This part anchors the outer end of a clockwork mainspring to the inside of its brass drum. The drum's bore is 58 mm and its outside 62 mm; a 2.5 mm radial hole goes through the wall, opened at 90° to 3.5 mm on the outside. The spring is 0.6 mm thick and ends in a keyhole: a round of 4.9 mm that runs into a slot 3.1 mm wide, and the pull draws the slot's end against the hook. The spring's next turn lies 1.8 mm in from the bore. At full wind the torque is 2.8 N m, and the hook must never let go, because the drum can't be opened by the owner. Twenty-four a year.

At full wind the pull is 2.8 / 0.029 = 97 N. I use a headed stud, turned from mild steel S235, which is soft enough to rivet cold.

The 2.46 mm shank goes through the wall from inside. It is turned overlong and hammered into the countersink, where it ends flush with the drum. Shear on it is 97 / 4.75 = 20 MPa.

Inside, a 3 mm neck forms a shoulder against the bore, so riveting pulls the stud up tight. The neck is 0.75 mm long for the 0.6 mm spring, which leaves it free to lie flat. The 4.5 mm head passes the keyhole's round end, then overlaps the slot by 0.7 mm on each side.

Neck and head together stand in 1.5 mm from the bore, clear of the next turn at 1.8 mm.

CAD program (CadQuery, mm):

```python
"""Barrel hook, drawn as riveted; it is turned with a straight, overlong shank. z = 0 is its shoulder at the drum's bore, and +z points to the drum's axis."""

import math
import cadquery as cq

BORE_LEAD = 0.3
BARREL_D = 62
BARREL_BORE = 58

HOOK_D = 2.5
HOOK_NECK_D = 3
HOOK_NECK = 0.75
HOOK_HEAD_D = 4.5
HOOK_HEAD = 0.7
HOOK_RIVET_D = 3.5
OUTER_HOOK_R = math.sqrt(BARREL_BORE ** 2 - HOOK_NECK_D ** 2) / 2
HOOK_GRIP = BARREL_D / 2 - OUTER_HOOK_R

RIVET_SHANK_D = HOOK_D - 0.04

hook = (
    cq.Workplane("XZ")
    .polyline([
        (0, -HOOK_GRIP),
        (HOOK_RIVET_D / 2, -HOOK_GRIP),
        (RIVET_SHANK_D / 2, -HOOK_GRIP + (HOOK_RIVET_D - RIVET_SHANK_D) / 2),
        (RIVET_SHANK_D / 2, 0),
        (HOOK_NECK_D / 2, 0),
        (HOOK_NECK_D / 2, HOOK_NECK),
        (HOOK_HEAD_D / 2, HOOK_NECK),
        (HOOK_HEAD_D / 2, HOOK_NECK + HOOK_HEAD - BORE_LEAD),
        (HOOK_HEAD_D / 2 - BORE_LEAD, HOOK_NECK + HOOK_HEAD),
        (0, HOOK_NECK + HOOK_HEAD),
    ])
    .close()
    .revolve(360, (0, 0), (0, 1))
)

result = hook
```
